We need the upright plate that stands across a small walking robot, one in front of its gear motor and one behind, both the same shape. Measure from the motor's shaft and the robot's middle. All tabs are 2.5 mm sheet.

- Top tie: level tab 10 wide, 72.5 up.
- Rod carriers: upright tabs 5 high, 14.75 each side, 55.5 up.
- Motor straps: upright tabs 5 high, 10.8 each side, 20.1 up.
- Floor: its top is 13.5 below; it takes a tab 10 wide.
- Cranks: sweep a 13.25 radius, from 16 out on each side.
- Head: rocks sideways about the tie's middle, its underside 6.5 above that. Your top edge must stop it near 25° each way.
- Two 1.5 mm leads cross the rear plate on the right, above a cell holder that ends 65.5 up. Hold them there.

Weight carried is at most 1.2 N, the whole robot's; motor stall is 0.04 N m. Indoor use; 40,000 a year.

The plate has little load and many neighbours, so I cut it from 2.5 mm plywood by laser, with every slot in one pass.

The top is a 16 mm radius centred 62 mm up. The head's underside meets it at acos((16 − 6.5)/(72.5 − 62)) = 25°, so no separate stop is needed.

That makes the body 32 mm wide. The carrier slots end 15.96 mm out and would leave almost no wood, so a round ear, 13.5 mm across, puts about 4 mm outside each.

At full width the edge would also meet the cranks' inner face at 16 mm. Below 14.5 mm I narrow the plate to a 20 mm waist, 1.25 mm above the cranks' sweep.

The leads go into an edge notch 66.7 mm up, 1.4 mm wide so that it pinches them, and 3.3 mm deep for the two side by side. Both plates carry it, which keeps them one shape. Slots are 0.08 mm under the sheet, to grip without glue.

The part in FreeCAD (millimetres):

```python
"""Torso plate, drawn lying flat: x points to the robot's right, y up and z rearward, from the motor's shaft and the robot's middle."""

import FreeCAD as App
import Part
from FreeCAD import Vector
import math

PLY = 2.5  # set to the measured thickness of each batch, so that the slots keep their grip
GRIP = 0.08  # a slot is this much narrower than the sheet that is pressed into it
BITE = 0.2  # its sides are this much shorter than the tab, whose corners crush into the bowed ends and hold on thin sheet too
SLOT_BOW = 0.5
LEAD_IN = 0.4  # chamfer on the corners of tabs
SMALL_TAB = 5
WIDE_TAB = 10
AXLE_D = 2
CASE_T = 18.8
MOUNT_AT = 20.6
MOUNT_D = 3
SHAFT_SHOULDER = 11  # the flats begin this far from the middle
TORSO_W, WAIST_W = 32, 20
TORSO_BOTTOM, WAIST_TOP, DOME_Z = -13.5, 14.5, 62
CORNER_R = 2
EAR_Y, EAR_D = 13.5, 13.5
ROD_Z = 55.5
TIE_Z = 72.5
LEAD_NOTCH_Z, LEAD_NOTCH_FROM, LEAD_NOTCH_W = 66.7, 12, 1.4  # in the right edge, just above the holder; it pinches both leads
CASE_PLAY = 0.3  # of the gearbox between the plates and the straps, and of its lug in the floor
SPACERS = 4
STRAP_Y = (CASE_T + CASE_PLAY + PLY) / 2
STRAP_Z = MOUNT_AT - (MOUNT_D - AXLE_D) / 2  # the torso's weight lays the pins low in the gearbox's holes
HUB_WASHERS, HUB_PLATES, WEB_PLATES = 2, 1, 2  # layers of each crank, under its disc
HUB_Y = SHAFT_SHOULDER + HUB_WASHERS * PLY
WEB_Y = HUB_Y + HUB_PLATES * PLY
DISC_Y = WEB_Y + WEB_PLATES * PLY
CRANK_FACE_Y = DISC_Y + PLY
CARRIER_Y = CRANK_FACE_Y - SPACERS * PLY - PLY / 2
LEFT, RIGHT = -1, 1


def line(a, b):
    return Part.LineSegment(Vector(*a), Vector(*b)).toShape()


def arc(a, b, c):
    return Part.Arc(Vector(*a), Vector(*b), Vector(*c)).toShape()


def prism(edges, thickness):
    """A closed outline, its edges in order, extruded evenly to both sides of the XY plane."""
    face = Part.Face(Part.Wire(edges))
    face.translate(Vector(0, 0, -thickness / 2))
    return face.extrude(Vector(0, 0, thickness))


def mortise(tab, at, turned=False):
    """The slot for a tab: tight on the sheet and on the tab's corners, with bowed ends."""
    x, y = (tab - BITE) / 2, (PLY - GRIP) / 2
    slot = prism([
        line((-x, -y), (x, -y)),
        arc((x, -y), (x + SLOT_BOW, 0), (x, y)),
        line((x, y), (-x, y)),
        arc((-x, y), (-x - SLOT_BOW, 0), (-x, -y)),
    ], 2 * PLY)
    place = App.Placement(Vector(*at), App.Rotation(Vector(0, 0, 1), 90 if turned else 0))
    return slot.transformed(place.toMatrix())


# right side of the outline, from the tab up to the dome
edge_x = TORSO_W / 2
tab_x, tab_end = WIDE_TAB / 2, TORSO_BOTTOM - PLY
ear_rise = math.sqrt((EAR_D / 2) ** 2 - (edge_x - EAR_Y) ** 2)
corner = CORNER_R * (1 - math.sqrt(0.5))
right_side = [
    line((tab_x - LEAD_IN, tab_end), (tab_x, tab_end + LEAD_IN)),
    line((tab_x, tab_end + LEAD_IN), (tab_x, TORSO_BOTTOM)),
    line((tab_x, TORSO_BOTTOM), (WAIST_W / 2, TORSO_BOTTOM)),
    line((WAIST_W / 2, TORSO_BOTTOM), (WAIST_W / 2, WAIST_TOP)),
    line((WAIST_W / 2, WAIST_TOP), (edge_x - CORNER_R, WAIST_TOP)),
    arc((edge_x - CORNER_R, WAIST_TOP), (edge_x - corner, WAIST_TOP + corner), (edge_x, WAIST_TOP + CORNER_R)),
    line((edge_x, WAIST_TOP + CORNER_R), (edge_x, ROD_Z - ear_rise)),
    arc((edge_x, ROD_Z - ear_rise), (EAR_Y + EAR_D / 2, ROD_Z), (edge_x, ROD_Z + ear_rise)),
    line((edge_x, ROD_Z + ear_rise), (edge_x, DOME_Z)),
]

dome = arc((edge_x, DOME_Z), (0, DOME_Z + edge_x), (-edge_x, DOME_Z))
left_side = [e.mirror(Vector(0, 0, 0), Vector(1, 0, 0)) for e in reversed(right_side)]
tab_edge = line((-tab_x + LEAD_IN, tab_end), (tab_x - LEAD_IN, tab_end))
plate = prism(right_side + [dome] + left_side + [tab_edge], PLY)

slots = [mortise(WIDE_TAB, (0, TIE_Z))]
for side in (LEFT, RIGHT):
    for y, z in ((CARRIER_Y, ROD_Z), (STRAP_Y, STRAP_Z)):
        slots.append(mortise(SMALL_TAB, (side * y, z), turned=True))

# the notch has a round end and runs out through the right edge
notch_r = LEAD_NOTCH_W / 2
notch_x = LEAD_NOTCH_FROM + notch_r
low, high = LEAD_NOTCH_Z - notch_r, LEAD_NOTCH_Z + notch_r
notch = prism([
    arc((notch_x, high), (LEAD_NOTCH_FROM, LEAD_NOTCH_Z), (notch_x, low)),
    line((notch_x, low), (TORSO_W, low)),
    line((TORSO_W, low), (TORSO_W, high)),
    line((TORSO_W, high), (notch_x, high)),
], 2 * PLY)

result = plate.cut(slots + [notch])
Part.show(result)
```
